An underwater lamp, 38 mm across, is built from a rear body, a front part and a clamping ring. You have the front part. It holds the window against 3.0 MPa and must come off by hand tool so the LED can be reached.

Datum is the joint with the body, forward positive.
- Body: M33 × 1 inside thread from -3 to -11; ahead of it a plain 34 mm bore, for a seal.
- Window: acrylic, 31.8 mm across, 9 thick, with a 1.5 mm O-ring round its rim, in a groove from +6.65 to +8.8; its rear face lies at +5.
- Clamping ring: M35 × 1 outside thread, reaching back to +14; the rear of its 38 mm rim lies at +20.
- Reflector: 23.9 mm across, directly behind the window, widest at its front.

Sea water outside, dry air inside, sixty a year.

The sea presses the window back with π × 16² × 3.0 = 2.4 kN, so it needs a firm ledge. I leave one between 24 and 32 mm, which the acrylic meets with about 8 MPa. The same force pushes the head onto the body, so the threads never carry it.

The M35 thread is larger than the window's 32 mm bore, and a cone joins them. The O-ring passes the thread without touching it and is squeezed in gradually.

Behind the ledge, a short 24 mm bore centres the reflector, and a cone opens rearward from there. Outside, a neck of 31.6 mm holds the joint's O-ring ahead of the M33 thread.

All of this is concentric, so it is turned from 6061-T6 bar, threaded at both ends and anodised. One 2.5 mm hole in the rim takes a pin spanner.

The model, in FreeCAD:

```python
"""Lamp head. z runs rearward from the lamp's front, and the joint with the body is at z = 22."""

import FreeCAD as App
import Part
from FreeCAD import Vector

UP = Vector(0, 0, 1)
EDGE_BREAK = 0.3  # on cut edges that a hand meets
BREAK = -EDGE_BREAK
LAMP_R = 19
LAMP_SEAM = 22
LAMP_RING_THREAD = 35
LAMP_RING_DEPTH = 9.5
LAMP_HEAD_PIN_Z = 20
PIN_HOLE_D = 2.5
LAMP_HEAD = [(17, 2), (LAMP_R, 2), (LAMP_R, LAMP_SEAM, BREAK), (15.8, LAMP_SEAM), (15.8, 24.5), (16.5, 24.5), (16.5, 31, -0.7), (14.5, 31), (12, 19), (12, 17), (16, 17), (16, 12.5), (17, 10.5)]


def half_section(corners):
    """The face inside the corners, chamfered as they say."""
    vertices = [Vector(corner[0], 0, corner[1]) for corner in corners]
    points = []
    for i, corner in enumerate(corners):
        vertex = vertices[i]
        if len(corner) == 3:
            size = -corner[2]
            for neighbour in (vertices[i - 1], vertices[(i + 1) % len(vertices)]):
                points.append(vertex + (neighbour - vertex).normalize() * size)
        else:
            points.append(vertex)
    return Part.Face(Part.makePolygon(points + points[:1]))


def drill(shape, spots, way, d, depth):
    """Plain holes from each spot."""
    return shape.cut([Part.makeCylinder(d / 2, depth, spot, way) for spot in spots])


head = half_section(LAMP_HEAD).revolve(Vector(0, 0, 0), UP, 360)
head = drill(head, [Vector(0, 0, 0)], UP, LAMP_RING_THREAD, LAMP_RING_DEPTH)
head = drill(head, [Vector(LAMP_R, 0, LAMP_HEAD_PIN_Z)], Vector(-1, 0, 0), PIN_HOLE_D, 2)

result = head
Part.show(result)
```
